Housing of a small air gripper, 1,500 a year, at most 38 x 25 mm in plan. Datum: centre of the base, Z up, X along finger travel.
- A 16 mm piston works from Z 6 to 23.1 at 0.7 MPa. Below it sit a 17.94 x 3.5 mm cap with O-ring and an 18 x 1 retaining ring at Z 1.5; above it an M14 x 0.5 rod guide 4.5 mm high, a 6 x 9 x 2 seal and the 5.95 mm rod.
- The mechanism needs an 11 mm slot from Z 31, open at the ends and the top, with a 0.5 mm steel cover on each wall; the fingers' feet lie in it and reach up to Z 59.
- Steel pins, 3.5 x 21.8 mm, cross it at X ±5.8, Z 48.5 and X ±12.5, Z 39.5.
- M4: X ±12, Z 25.5, front and back; Y ±6.5, Z 16, left; (11.5, -6.5) and (-11.5, 6.5), base.
- M5 ports, right side. Round 4 mm switches, both narrow sides.

The switches need undercut grooves along the cylinder, from the base up to the slot at Z 31, so I start from an extruded 34 x 22 mm section that already has them, in 6063-T6, which extrudes well. It is sawn, bored from the base in one holding, milled and drilled from the other sides, and anodised.

The cylinder's thinnest side wall under pressure is 2 mm, round the cap's 18 mm seat: 0.7 x 9 / 2 = 3.2 MPa. The O-ring must pass the ring's groove on its way in, so there is a 30 degree lead-in at the mouth and another behind the groove.

The slot leaves two 5.5 mm cheeks. The lower pins are a press fit in the back cheek only, 3.47 mm against 3.52 mm in front, so pressing them doesn't close the slot. M3 set screws from the top hold the upper pins. The M4 threads are blind and stop short of the switch grooves. The ports sit at Y 6, beside the groove, and reach the bore through 1 mm drillings.

CAD program (build123d, mm):

```python
"""Body."""

import math
from build123d import *

BODY_W, BODY_H, BODY_EDGE = 34, 58.5, 0.5
BODY_T = 22
SLOT_W = 11  # held to 0.01 either way after anodising
SLOT_Z = 31  # floor of the mechanism slot
LEAD = 0.3  # lead-in of the slot
GUIDE_X, GUIDE_Z = 5.8, 48.5
PIVOT_X, PIVOT_Z = 12.5, 39.5
PUSH_HOLE, PRESS_HOLE, SHAFT_CSK = 3.52, 3.47, 3.9  # reamed: push fit and press fit after anodising
SET_D = 3
SET_Y = -8.25
SET_CSK = 3.3
SET_THREAD = 9.4
MOUNT_D = 4
MOUNT_CORE = 3.3
MOUNT_CSK = 4.5
MOUNT_X, MOUNT_Z = 12, 25.5
MOUNT_THREAD, MOUNT_DRILL = 6, 7.2  # blind mounting threads
BASE_HOLES = [(11.5, -6.5), (-11.5, 6.5)]
SIDE_Y, SIDE_Z = 6.5, 16  # mounting threads of the left side
PORT_D = 5
PORT_CORE = 4.2
PORT_CSK = 5.3
PORT_Y, CLOSE_PORT_Z, OPEN_PORT_Z = 6, 7.5, 19  # on the right side
PORT_SEAT, PORT_SEAT_H, PORT_THREAD, PORT_DRILL = 8, 0.2, 5.5, 6.8
AIR_D, AIR_DEPTH = 1, 12.6  # drilling from a port to the bore
SWITCH_D, SWITCH_X, SWITCH_MOUTH, SWITCH_LIP = 4.2, 14.6, 3, 0.4  # C-slot for a 4 mm round switch
DRILL_POINT = 140
BORE = 16
BORE_TOP = 23.1
CAP_BORE = 18  # its mouth also centres the gripper on its bracket
CAP_PLAY = 0.15  # between cap and shoulder, so that the retaining ring always snaps in
CLIP_GROOVE, CLIP_Z, CLIP_GROOVE_W, CLIP_T = 19, 1.5, 1.1, 1  # groove and edge margin of DIN 472 18 x 1
RETAINER_D = 14
RETAINER_PITCH = 0.5
RETAINER_H = 4.5
RETAINER_TAPPED = 3.4
GLAND_D, GLAND_H, ROD_HOLE = 9, 2.3, 6.2  # for a 6 x 9 x 2 rod seal
SEAL_LEAD = 0.6  # length of the 30 degree lead-ins that seals pass
CAP_H = 3.5
CAP_Z = CLIP_Z + CLIP_T
CAP_SEAT = CAP_Z + CAP_H + CAP_PLAY
RETAINER_CORE = RETAINER_D - RETAINER_PITCH
GLAND_Z = BORE_TOP + RETAINER_H
GUIDES = [(side * GUIDE_X, GUIDE_Z) for side in (-1, 1)]
PIVOTS = [(side * PIVOT_X, PIVOT_Z) for side in (-1, 1)]
MOUNTS = [(side * MOUNT_X, MOUNT_Z) for side in (-1, 1)]
SIDE_HOLES = [(side * SIDE_Y, SIDE_Z) for side in (-1, 1)]
PORTS = [(PORT_Y, z) for z in (CLOSE_PORT_Z, OPEN_PORT_Z)]
TAN30 = math.tan(math.radians(30))


def point_of(d):
    """Height of a drill's point."""
    return d / 2 / math.tan(math.radians(DRILL_POINT / 2))


def half_section(points):
    """A face in the XZ plane through (radius, z) points, to be revolved about Z."""
    with BuildSketch(Plane.XZ) as half:
        Polygon(*points, align=None)
    return half.sketch


def tapped_hole(d, core, mouth, thread, drill):
    """The room of a blind, countersunk, tapped hole; it runs from the origin toward -Z."""
    with BuildPart() as room:
        revolve(half_section([(0, 0), (0, -drill - point_of(core)), (core / 2, -drill), (core / 2, -thread), (d / 2, -thread),
                              (d / 2, (d - mouth) / 2), (mouth / 2, 0)]), Axis.Z)
    return room.part


def face_at(x, y, z, normal):
    return Location(Plane((x, y, z), z_dir=normal))


def body_section():
    # The extruded section, with a switch groove in each narrow side
    with BuildSketch() as section:
        Rectangle(BODY_W, BODY_T)
        chamfer(section.vertices(), BODY_EDGE)
        with Locations((SWITCH_X, 0), (-SWITCH_X, 0)):
            Circle(SWITCH_D / 2, mode=Mode.SUBTRACT)
        with Locations((BODY_W / 2, 0), (-BODY_W / 2, 0)):
            Rectangle(BODY_W - 2 * SWITCH_X, SWITCH_MOUTH, mode=Mode.SUBTRACT)
        fillet([v for v in section.vertices() if abs(abs(v.Y) - SWITCH_MOUTH / 2) < 0.01], SWITCH_LIP)
    return section.sketch


section = body_section()
mount = tapped_hole(MOUNT_D, MOUNT_CORE, MOUNT_CSK, MOUNT_THREAD, MOUNT_DRILL)
port = tapped_hole(PORT_D, PORT_CORE, PORT_CSK, PORT_THREAD, PORT_DRILL)
cheeks = [(side * BODY_T / 2, (0, side, 0)) for side in (-1, 1)]
with BuildPart() as body:
    with BuildSketch() as block:
        Rectangle(BODY_W, BODY_T)
        chamfer(block.vertices(), BODY_EDGE)
    extrude(amount=BODY_H)
    ends = body.edges().group_by(Axis.Z)
    chamfer(ends[0] + ends[-1], BODY_EDGE)
    extrude(section, BODY_H, mode=Mode.INTERSECT)

    # Mechanism slot, with a lead-in for the covers
    with BuildSketch(Plane.YZ):
        w = SLOT_W / 2
        Polygon((-w, SLOT_Z), (w, SLOT_Z), (w, BODY_H - LEAD), (w + LEAD, BODY_H), (-w - LEAD, BODY_H), (-w, BODY_H - LEAD), align=None)
    extrude(amount=BODY_W / 2, both=True, mode=Mode.SUBTRACT)

    # Cap seat, cylinder, retainer thread, seal gland and rod hole; the O-ring has a second lead-in behind the ring's groove
    cap, bore, thread, core, gland = CAP_BORE / 2, BORE / 2, RETAINER_D / 2, RETAINER_CORE / 2, GLAND_D / 2
    ease = SEAL_LEAD * TAN30
    revolve(half_section([
        (0, 0), (cap + ease, 0), (cap, SEAL_LEAD), (cap, CLIP_Z), (CLIP_GROOVE / 2, CLIP_Z), (CLIP_GROOVE / 2, CLIP_Z + CLIP_GROOVE_W),
        (cap + ease, CLIP_Z + CLIP_GROOVE_W), (cap, CLIP_Z + CLIP_GROOVE_W + SEAL_LEAD),
        (cap, CAP_SEAT), (bore + ease, CAP_SEAT), (bore, CAP_SEAT + SEAL_LEAD), (bore, BORE_TOP),
        (core + ease, BORE_TOP), (thread, BORE_TOP + SEAL_LEAD - (thread - core) / TAN30), (thread, BORE_TOP + RETAINER_TAPPED),
        (core, BORE_TOP + RETAINER_TAPPED), (core, GLAND_Z), (gland + ease, GLAND_Z), (gland, GLAND_Z + SEAL_LEAD),
        (gland, GLAND_Z + GLAND_H), (ROD_HOLE / 2, GLAND_Z + GLAND_H), (ROD_HOLE / 2, SLOT_Z), (0, SLOT_Z)]), Axis.Z, mode=Mode.SUBTRACT)

    # Guide shafts and lever pivots; only the back cheek grips the pivots, so that pressing them in doesn't close the slot
    for holes, d, (y, out) in ((GUIDES + PIVOTS, PUSH_HOLE, cheeks[0]), (GUIDES, PUSH_HOLE, cheeks[1]), (PIVOTS, PRESS_HOLE, cheeks[1])):
        with Locations(*[face_at(x, y, z, out) for x, z in holes]):
            CounterSinkHole(d / 2, SHAFT_CSK / 2, BODY_T / 2, 90)

    # Set screws over the guide shafts
    with Locations(*[(x, SET_Y, BODY_H) for x, _ in GUIDES]):
        CounterSinkHole(SET_D / 2, SET_CSK / 2, SET_THREAD, 90)

    # M4 mounting threads, all blind and clear of the switch grooves
    with Locations(*[face_at(x, y, z, out) for x, z in MOUNTS for y, out in cheeks],
                   *[face_at(-BODY_W / 2, y, z, (-1, 0, 0)) for y, z in SIDE_HOLES],
                   *[face_at(x, y, 0, (0, 0, -1)) for x, y in BASE_HOLES]):
        add(mount, mode=Mode.SUBTRACT)

    # M5 ports with their sealing seats and drillings
    with Locations(*[face_at(BODY_W / 2, y, z, (1, 0, 0)) for y, z in PORTS]):
        Hole(PORT_SEAT / 2, PORT_SEAT_H)
        Hole(AIR_D / 2, AIR_DEPTH)
        with Locations((0, 0, -PORT_SEAT_H)):
            add(port, mode=Mode.SUBTRACT)

result = body.part
```
